- Covers the mounting of a model aircraft's tail motor and its wires, and carries the body's line aft over the rotor.
- Datum: x from the centre plane, y aft from the nose, z up from the wing's chord plane, in mm.
- Motor seat: a disc 19 across at y = 291, top face at z = 15.2, 1.2 thick. The motor hangs below; its base is 2.4 thick. M1.6 screws from above hold it at (±5.2, 294) and (0, 285), with heads 3.2 wide and 1.3 high.
- The body ends on a 41.4 radius about the seat's axis. An air outlet there, 8 wide with its roof at z = 21.5, runs on forward under the deck.
- Three 1.3 mm wires lie side by side. They leave the motor under the seat at z = 12.8, rise between y = 277 and y = 267, and run on into the outlet at z = 17.3.
- A hand may press down on the tail end with 1.8 N.
- Needed: 30,000 a year.

A hand pressing on the tail end sets the strength here, because the tail end hangs free behind the seat. I use glass-filled nylon with 0.8 mm walls, moulded as a channel that is open below, so the wires lie under it.

No extra fixing points are needed. Two of the motor's screws, at (±5.2, 294), pass through the spine as well; their heads sit in wells of 3.6 mm on a 1 mm floor. An M1.6 x 4 screw then still enters the motor's base by 1.8 mm. The third screw stays covered. At the front a tongue 7.8 mm wide slips under the deck in the air outlet, so that end can't lift.

Between and behind the wells three ribs of 0.8 mm stiffen the tail. With 1.8 N about 28 mm behind the seat's edge they see 50 N mm there. Taken alone, at 2.8 mm high with the skin over them, they reach about 16 MPa, which is low for this nylon.

The part in CadQuery (millimetres):

```python
"""Spine."""

from math import cos, radians, sin, tan
import cadquery as cq

WALL, NYLON_WALL = 1.0, 0.8  # injection mouldings, and the light shells in nylon
DRAFT = 1.0
FIT = 0.1  # glue line, and room round a located piece
BAY_Y = (178.5, 235, 245)
OUTLET_W, OUTLET_Z = 8, 21.5  # way for cooling air and the rear motor's wires
SEAT_T = 1.2
RING_Y = 291
RING_R = 40
TAIL_R = 41.4  # the body ends on this radius about the motor seat's axis
HUB_Z = 14
SPINE = [(12.8, 248), (8.4, 283.5, 8), (10.4, 292, 9), (7, 299.5, 8), (6.2, 328.5, 5.5)]
SPINE_TOP = [(240, 21.5), (252, 21.5, 20), (284, 18.3, 60), (332, 17.4)]
SPINE_RIB_X, SPINE_RIB_Y = (-2.6, 0, 2.6), (289, 308, 324)  # under its free tail; they run out from the second to the third y
MOTOR_PCD = 12
COUNTERBORE_D = 3.6
M16_CLEAR = 1.8


def both(half):
    """The corners of an outline that is symmetric about x = 0."""
    return [*half, *[(-p[0], *p[1:]) for p in reversed(half) if p[0]]]


def outline(plane, corners, grow=0):
    """A pending wire through corners (x, y) or (x, y, radius) on the plane, grown all round."""
    points = [plane.toWorldCoords(p[:2]) for p in corners]
    face = cq.Face.makeFromWires(cq.Wire.makePolygon(points, close=True))
    for point, corner in zip(points, corners):
        if len(corner) > 2:
            vertex = min(face.Vertices(), key=lambda v: (v.Center() - point).Length)
            face = face.fillet2D(corner[2], [vertex])
    wire = face.outerWire()
    if grow:
        wire = wire.offset2D(grow, "intersection")[0]
    return cq.Workplane(plane).add(wire).toPending()


def post(x, y, d, z0, z1, draft=DRAFT):
    """A drafted pin or hole, d across at z0."""
    height = abs(z1 - z0)
    return cq.Solid.makeCone(
        d / 2, d / 2 - height * tan(radians(draft)), height, cq.Vector(x, y, z0), cq.Vector(0, 0, 1 if z1 > z0 else -1)
    )


def motor_holes(turn=0):
    return [(MOTOR_PCD / 2 * cos(radians(turn + 120 * k)), MOTOR_PCD / 2 * sin(radians(turn + 120 * k))) for k in range(3)]


SPINE_Z = HUB_Z + SEAT_T


def upper_edge(edge):
    """Whether the edge is one where the side or rear walls meet the crown."""
    center = edge.Center()
    return edge.BoundingBox().zmin > SPINE_Z + 0.5 and (abs(center.x) > 0.1 or center.y > SPINE[-1][1] - 3)


def spine_body(wall=0):
    view = outline(cq.Plane.named("YZ"), [*SPINE_TOP, (SPINE_TOP[-1][0], 5), (SPINE_TOP[0][0], 5)], -wall)
    plan = outline(cq.Plane((0, 0, SPINE_Z)), both([(SPINE[0][0], SPINE[0][1] - 3 * wall), *SPINE[1:]]), -wall)
    return (
        plan.extrude(23 - SPINE_Z, taper=DRAFT)
        .intersect(view.extrude(20, both=True))
        .edges()
        .filter(upper_edge)
        .fillet(1.7 - wall)
    )


def make_spine():
    """Cover over the rear motor's seat and wires; its tongue lies under the deck, and two of the motor's screws hold it."""
    spine = spine_body().cut(spine_body(NYLON_WALL))
    spine = spine.intersect(cq.Workplane(obj=post(0, RING_Y, 2 * TAIL_R - 0.2, 10, 30, -0.6)))

    tongue_x = OUTLET_W / 2 - FIT
    tongue = outline(
        cq.Plane((0, 0, OUTLET_Z - NYLON_WALL)),
        both([(tongue_x, BAY_Y[-1] + 1, 0.5), (tongue_x, RING_Y - RING_R, 0.5)]),
    ).extrude(NYLON_WALL, taper=DRAFT)
    spine = spine.union(tongue)

    front, knee, rear = SPINE_RIB_Y
    rib = (
        cq.Workplane("YZ")
        .polyline([(front, SPINE_Z), (knee, SPINE_Z), (rear, SPINE_Z + 1.8), (rear, 22), (front, 22)])
        .close()
        .extrude(5, both=True)
        .intersect(spine_body(NYLON_WALL / 2))
    )
    foot = NYLON_WALL / 2
    head = foot + (22 - SPINE_Z) * tan(radians(DRAFT))
    for x in SPINE_RIB_X:
        web = (
            cq.Workplane("XZ", origin=(x, front, 0))
            .polyline([(-foot, SPINE_Z), (foot, SPINE_Z), (head, 22), (-head, 22)])
            .close()
            .extrude(front - rear)
        )
        spine = spine.union(rib.intersect(web))

    for x, y in motor_holes(30)[:2]:
        spine = (
            spine.union(cq.Workplane(obj=post(x, RING_Y + y, COUNTERBORE_D + 1.6, SPINE_Z + 2.5, SPINE_Z)))
            .cut(cq.Workplane(obj=post(x, RING_Y + y, COUNTERBORE_D, SPINE_Z + WALL, 22, -DRAFT)))
            .cut(cq.Workplane(obj=post(x, RING_Y + y, M16_CLEAR, SPINE_Z - 1, 22, -DRAFT)))
        )
    return spine


result = make_spine()
```
